- What it does: joins a camera to the barrel of a water monitor, so that the camera looks where the jet goes.
- Zero: the barrel's tilting axis for x, forward; its middle for y; the top of its mounting pad for height. All in mm.
- Pad: x 59 to 99, y ±28, with two M6 threads 14 deep at x 70, y ±18.
- Camera: 1.3 kg, 96 wide, from x 87 to x 247. Four M5 threads in its underside at x 110 and 147, y ±38.
- Camera and plate should come off the barrel together, without undoing the camera.
- Motion: tilts at 10°/s; take 5 g for bumps.
- Spray, and heat from the fire.
- 60 a year.

Pad and camera overlap by only 12 mm, so a flat adapter between them is the simplest answer. It is laser-cut from 5 mm heat-resistant stainless 310S, which stands spray and heat.

The plate is 104 × 96 mm, as wide as the camera, and runs from x 57 to x 161. Two 6.6 mm holes sit over the pad's threads. Their screw heads end 12 mm behind the camera's back, so a key reaches them with the camera in place. Four 5.5 mm holes take the camera's screws from below. The nearest heads clear the pad's front edge by almost 7 mm.

At 5 g the camera weighs 64 N, 68 mm ahead of the pad. That is 4.3 N m on a section 96 × 5 mm, or 11 MPa. The corners are rounded to 6 mm.

The part in build123d (millimetres):

```python
"""Camera plate."""

from build123d import *

RIGHT, LEFT = -1, 1
SIDES = (RIGHT, LEFT)
FACE_T = 5


def outline(points, plane=Plane.XY):
    return plane * Face(Wire.make_polygon([(*p, 0) for p in points]))


def holes(d, points, span, axis="z"):
    """Holes along an axis, from span[0] to span[1]; points give the two other coordinates."""
    spot = {"x": lambda p, w: (w, *p), "y": lambda p, w: (p[0], w, p[1]), "z": lambda p, w: (*p, w)}[axis]
    way = Vector(spot((0, 0), span[1] - span[0]))
    add([Solid.make_cylinder(d / 2, way.length, Plane(spot(p, span[0]), z_dir=way)) for p in points], mode=Mode.SUBTRACT)


def rounded_plate(length, width, radius, centre=(0, 0)):
    with BuildSketch() as plate:
        with Locations(centre):
            RectangleRounded(length, width, radius)
    return plate.face()


def flat(points, t):
    """Extrudes a flat piece from its outline."""
    extrude(points if isinstance(points, Face) else outline(points), t, dir=(0, 0, 1))


PAD_SCREWS, CAMERA_SCREWS = [(70, s * 18) for s in SIDES], [(x, s * 38) for x in (110, 147) for s in SIDES]

with BuildPart() as p:
    flat(rounded_plate(104, 96, 6, (109, 0)), FACE_T)
    holes(6.6, PAD_SCREWS, (0, FACE_T))
    holes(5.5, CAMERA_SCREWS, (0, FACE_T))

result = p.part
```
